A touchscreen sits in the 1 mm steel front of a machine hood, and a finger pressing it with up to 50 N must not make the sheet give; one upright stiffener goes behind the sheet on each side of the screen, 480 a year. Its centre line is 116 mm from the screen's middle, and the screen's clamp reaches out to 100 mm. It stands on a 25 mm steel rail whose top is 116.5 mm below the screen's middle, must end where the sheet starts to curve, 237 mm above that middle, and has a cable crossing 12.5 mm behind the sheet.

Sheet 1 mm thick needs depth behind it, and the cable allows only 12.5 mm. Flat steel tube, 25 × 10 mm with a 1 mm wall, fits and leaves 2.5 mm. It is sawn square to 353.5 mm, from the rail's top to the start of the curve, and needs no other machining. S235 welds to both the sheet and the rail.

The 25 mm side lies on the sheet and gives room for welds. Its edge is 103.5 mm from the screen's middle, 3.5 mm clear of the clamp.

A finger near the side of the screen loads mostly the nearer tube, so each is reckoned to take the whole push, 50 N. Its second moment is (25 × 10³ − 23 × 8³) / 12 = 1,100 mm⁴. Supported at both ends, it bends by less than 0.2 mm at the screen's height.

The model, in build123d:

```python
"""Fascia rib. z = 0 is its foot on the rail, x = 0 its centre line, and the sheet lies at y = -5. FASCIA_RIB_Z holds heights above the floor."""

from build123d import *

def pm(half, middle=0):
    return middle - half, middle + half


TUBE_WALL = 2
HOOD_TOP = 2060
HOOD_R = 40
OPENING_TOP = 1638
HOOD_TUBE = 25
TUBE_SETBACK = 3.5
FASCIA_RIB_Z = (OPENING_TOP + TUBE_SETBACK + HOOD_TUBE, HOOD_TOP - HOOD_R)
RIB = 25
RIB_DEEP = 10
RIB_WALL = 1
ADD, CUT = Mode.ADD, Mode.SUBTRACT


def block(xs, ys, zs, mode=ADD, r=0, along=Axis.Z):
    """A box between limits, with the edges along one axis rounded."""
    low, high = zip(*(sorted(v) for v in (xs, ys, zs)))
    box = Solid.make_box(*(b - a for a, b in zip(low, high)), Plane(low))
    add(box.fillet(r, box.edges().filter_by(along)) if r else box, mode=mode)


def tube(size, length, wall=TUBE_WALL, deep=None):
    """Stock square or rectangular tube along z."""
    block(pm(size / 2), pm((deep or size) / 2), (0, length), r=1.5 * wall)
    block(pm(size / 2 - wall), pm((deep or size) / 2 - wall), (0, length), CUT, r=wall / 2)


with BuildPart() as rib:
    tube(RIB, FASCIA_RIB_Z[1] - FASCIA_RIB_Z[0], RIB_WALL, RIB_DEEP)

result = rib.part
```
